This plate joins the sideways and upright axes of a router head, and it is accelerated constantly. Heights are from the lower horizontal rail, widths from the middle.

- Behind: four size 25 blocks at ±76 mm, heights 0 and 234 mm, M6 holes 35 × 35 mm; a 12 mm deck at 331 mm. Also, right of the middle as seen from the front: an oil distributor at 82 mm, height 478 mm, on two M5 screws side by side, 60 mm apart; and an M5 earth screw at 100 mm, height 568 mm.
- In front: two upright size 25 rails at ±80 mm, 620 mm long, M6 every 60 mm.
- Between these: a ball screw, its axis 13 mm ahead of the rails' seats. Its nut carrier is 70 mm wide and reaches 12 mm behind the seats. Its lower bearing block, also 70 mm wide, mounts 14 mm behind them, at 51.5 mm.
- On top, at 588 mm: the screw's bearing head. At the sides, from 223 to 466 mm: two cheeks.

Reach no more than 60 mm below datum. The slide puts a 270 N m tilting moment into the plate.

Mass counts here, and so does the flatness of two faces that carry rails and blocks. The plate is 6061-T6, milled on both faces to 30 mm, 240 × 622 mm, about 10 kg.

A channel 76 mm wide and 14 mm deep runs down the front. The nut carrier passes in it with 3 mm at each side and 2 mm behind, and the lower bearing block sits on its floor. This lets the screw lie close to the rails.

Even if the whole width were only the channel's 16 mm, 270 N m would give 270,000 / (240 × 16² / 6) = 26 MPa.

The horizontal blocks' M6 screws go in from the front, with heads sunk 12 mm, because the upright rails partly cover the outer ones. The 30 mm edges take M8 threads, four on top for the bearing head and two at each side for the cheeks. These are tapped in a jig.

The model, in build123d:

```python
"""Carriage plate. y is the height above the floor; its front face lies on z = 0."""

from build123d import *

Z_RANGE = (-405, 10)
GUIDE = {
    25: dict(w=23, h=22, waist=16.6, pitch=60, screw=6, sink=9, top=40, gap=5.5, wide=48, long=84, steel=58, holes=35, deep=8),
    30: dict(w=28, h=26, waist=20.5, pitch=80, screw=8, sink=12, top=45, gap=6, wide=60, long=97.4, steel=70, holes=40, deep=10),
}
RISER = (20, 50, 45, 5)
BEAM_LOW = 1088
BEAM_H = 280
BEAM_TOP = BEAM_LOW + BEAM_H
DRIVE_T = 12
X_EARTH = (100, 1680)
X_OIL_BLOCK = (82, 1590)
X_RAIL_Z = (1112, 1346)
PINION_Z = -35
RACK_Z = PINION_Z - 1
PLATE_W, PLATE_T, PLATE_LOW, PLATE_TOP, CHANNEL_W, CHANNEL_DEEP = 240, 30, 1078, 1700, 76, 14  # it reaches down to the lower X rail
X_BLOCK_X = 76
Z_RAIL_X = 80
Z_RAIL_L = 620
Z_RAIL_MID = 1388
SADDLE_BOLT_Z = (1390, 1540)
DECK_SCREW_X = 52
DECK_TOP = BEAM_TOP + RISER[2] - RACK_Z
NUT_L = 85
RING = (26, 38, 12)  # buffer rings on the screw
NUT_TOP = PLATE_TOP - RING[2] - Z_RANGE[1]
FOOT_BLOCK_H = 25
FOOT_BLOCK_SCREW = 26
FOOT_BLOCK_TOP = NUT_TOP - NUT_L + Z_RANGE[0] - RING[2]
HEAD_SCREW_X = (-90, -52, 52, 90)
OIL_BLOCK_HOLES = 30
THREAD = {4: 0.7, 5: 0.8, 6: 1, 8: 1.25, 10: 1.5, 12: 1.75, 16: 2}
CLEAR = {4: 4.5, 5: 5.5, 6: 6.6, 8: 9, 12: 13.5, 16: 17.5}
SINK = {4: 8, 5: 10, 6: 11, 8: 14}
X, Y, Z = Vector(1, 0, 0), Vector(0, 1, 0), Vector(0, 0, 1)
DOWN = (Align.CENTER, Align.CENTER, Align.MAX)
SIDES = (1, -1)  # right, left


def on(origin, z, x=None):
    """A place whose z axis, and x axis if it matters, point the given ways."""
    return Location(Plane(origin, x_dir=x, z_dir=z))


def level(points, z=0):
    return [Pos(x, y, z) for x, y in points]


def row(length, pitch, end=8):
    """Holes at a pitch, even about the middle of a length."""
    count = int((length - 2 * end) // pitch) + 1
    return [(k - (count - 1) / 2) * pitch for k in range(count)]


def square(pitch, x=0, y=0):
    return [(x + sx * pitch / 2, y + sy * pitch / 2) for sx in (-1, 1) for sy in (-1, 1)]


def drilled(d, depth, places):
    with Locations(*places):
        Cylinder(d / 2, depth, align=DOWN, mode=Mode.SUBTRACT)


def blind_tapped(d, depth, places):
    drilled(d, depth, places)
    drilled(d - THREAD[d], depth + 3 * THREAD[d], places)


def counterbored(d, through, sink, places):
    drilled(CLEAR[d], through, places)
    drilled(SINK[d], sink, places)


def block(x, y, z, mode=Mode.ADD):
    """A box between two values on each axis."""
    with Locations((sum(x) / 2, sum(y) / 2, sum(z) / 2)):
        Box(abs(x[1] - x[0]), abs(y[1] - y[0]), abs(z[1] - z[0]), mode=mode)


def oil_block_screws(x, y):
    return [(x + s * OIL_BLOCK_HOLES, y) for s in SIDES]


DECK_MID = DECK_TOP - DRIVE_T / 2
X_BLOCK_SCREWS = [p for s in SIDES for z in X_RAIL_Z for p in square(GUIDE[25]["holes"], s * X_BLOCK_X, z)]
DECK_SCREWS = [(s * DECK_SCREW_X, DECK_MID) for s in SIDES]
PLATE_SINK = 12
PLATE_EARTH, PLATE_OIL = on((*X_EARTH, -PLATE_T), -Z, -Y), on((*X_OIL_BLOCK, -PLATE_T), -Z, -X)

with BuildPart() as plate:
    block((-PLATE_W / 2, PLATE_W / 2), (PLATE_LOW, PLATE_TOP), (-PLATE_T, 0))
    block((-CHANNEL_W / 2, CHANNEL_W / 2), (PLATE_LOW, PLATE_TOP), (-CHANNEL_DEEP, 0), Mode.SUBTRACT)
    counterbored(6, PLATE_T, PLATE_SINK, level(X_BLOCK_SCREWS))
    counterbored(5, PLATE_T, PLATE_SINK, level(DECK_SCREWS))
    blind_tapped(6, 15, level([(s * Z_RAIL_X, Z_RAIL_MID + z) for s in SIDES for z in row(Z_RAIL_L, GUIDE[25]["pitch"])]))
    drilled(6, PLATE_T - CHANNEL_DEEP, level([(s * FOOT_BLOCK_SCREW, FOOT_BLOCK_TOP - FOOT_BLOCK_H / 2) for s in SIDES], -CHANNEL_DEEP))
    blind_tapped(8, 20, [on((x, PLATE_TOP, -PLATE_T / 2), Y) for x in HEAD_SCREW_X])
    blind_tapped(8, 20, [on((s * PLATE_W / 2, z, -PLATE_T / 2), X * s) for s in SIDES for z in SADDLE_BOLT_Z])
    blind_tapped(5, 10, [PLATE_EARTH, *(PLATE_OIL * p for p in level(oil_block_screws(0, 0)))])

result = plate.part
```
